Three gears run in an oil-filled pocket in the cheek of a robot's wrist, and the open side needs a lid that comes off for service. Datum: centre of the lowest gear, y toward the highest.
- Cheek rim: an arc of 47 mm radius round (0, 0) and one of 36.5 mm round (0, 88), joined by straight tangents. The lid should not stand out past it.
- Pocket: 54 mm wide, with round ends about the same two centres. Nothing inside stands above the rim.
- M4 threads at (±37, 0), (±21.2, −30.3), (±35, 50) and (±29.9, 98.9). A gasket 0.8 mm thick when clamped lies between.
- Oil is filled and checked through the lid, by an M10 × 1 plug with a 14 mm sealing ring.
- Inside pressure up to 0.4 bar. Coolant splash outside. 600 a year.

Pressure is no problem: 0.04 MPa on about 7,040 mm² is 280 N, or 35 N a screw. The lid's thickness comes from the gasket, which wants even pressure between the screws, and from the plug, which needs thread. At 6 mm the M10 × 1 hole has six turns.

As nothing stands above the rim, the inner face can stay flat and the lid is a plain plate. It is laser-cut from 6061-T6 to the cheek's own outline, so the two edges run flush, then drilled, counterbored, tapped and painted. Aluminium keeps weight low at the end of the arm.

Eight 4.5 mm holes match the cheek. Counterbores 8 mm wide and 3 mm deep sink most of each screw head and leave 3 mm of plate under it. The plug sits at (0, 22), over the pocket and clear of all screw heads.

The part in FreeCAD (millimetres):

```python
"""Side cover."""

import math
import FreeCAD as App
import Part
from FreeCAD import Vector


def polar(r, angle):
    return r * math.cos(math.radians(angle)), r * math.sin(math.radians(angle))


def about(centre, points):
    return [(centre[0] + u, centre[1] + v) for u, v in points]


UP = Vector(0, 0, 1)
CLEAR = {3: 3.4, 4: 4.5, 5: 5.5, 6: 6.6, 8: 9, 10: 11, 12: 13.5, 16: 17.5, 20: 22}  # ISO 273
PLUG_D = 10
CHEEK_R = 47
CHEEK_TOP_R = 36.5
COVER_T = 6
TRANSFER_MODULE = 2
TRANSFER_TEETH = 22
TRANSFER_STEP = TRANSFER_MODULE * TRANSFER_TEETH
CROSS_Z = 2 * TRANSFER_STEP
COVER_SCREWS = [polar(37, a) for a in (0, 180, 235, 305)] + [(side * 35, 50)
                                                             for side in (1, -1)] + about((0, CROSS_Z), [polar(31.8, a) for a in (20, 160)])


def drill(points, d, sink=(0, 0)):
    """Tools for like through holes in the cover, each with a counterbore (diameter, depth). Threads are plain at their major diameter."""
    sink_d, sink_depth = sink
    tools = []
    for x, y in points:
        tools.append(Part.makeCylinder(d / 2, COVER_T + 2, Vector(x, y, -1)))
        if sink_depth:
            tools.append(Part.makeCylinder(sink_d / 2, sink_depth + 1, Vector(x, y, COVER_T - sink_depth)))
    return tools


def cheek_outline():
    """The left cheek and its cover, round the three transfer gears."""
    slant = math.degrees(math.asin((CHEEK_R - CHEEK_TOP_R) / CROSS_Z))
    (x0, y0), (x1, y1) = polar(CHEEK_R, slant), about((0, CROSS_Z), [polar(CHEEK_TOP_R, slant)])[0]
    low_left, low_right = Vector(-x0, y0, 0), Vector(x0, y0, 0)
    top_left, top_right = Vector(-x1, y1, 0), Vector(x1, y1, 0)
    edges = [
        Part.Arc(low_left, Vector(0, -CHEEK_R, 0), low_right).toShape(),
        Part.LineSegment(low_right, top_right).toShape(),
        Part.Arc(top_right, Vector(0, CROSS_Z + CHEEK_TOP_R, 0), top_left).toShape(),
        Part.LineSegment(top_left, low_left).toShape(),
    ]
    return Part.Face(Part.Wire(edges))


cover = cheek_outline().extrude(UP * COVER_T)
cover = cover.cut(drill(COVER_SCREWS, CLEAR[4], sink=(8, 3)) + drill([(0, TRANSFER_STEP / 2)], PLUG_D))

result = cover.removeSplitter()
Part.show(result)
```
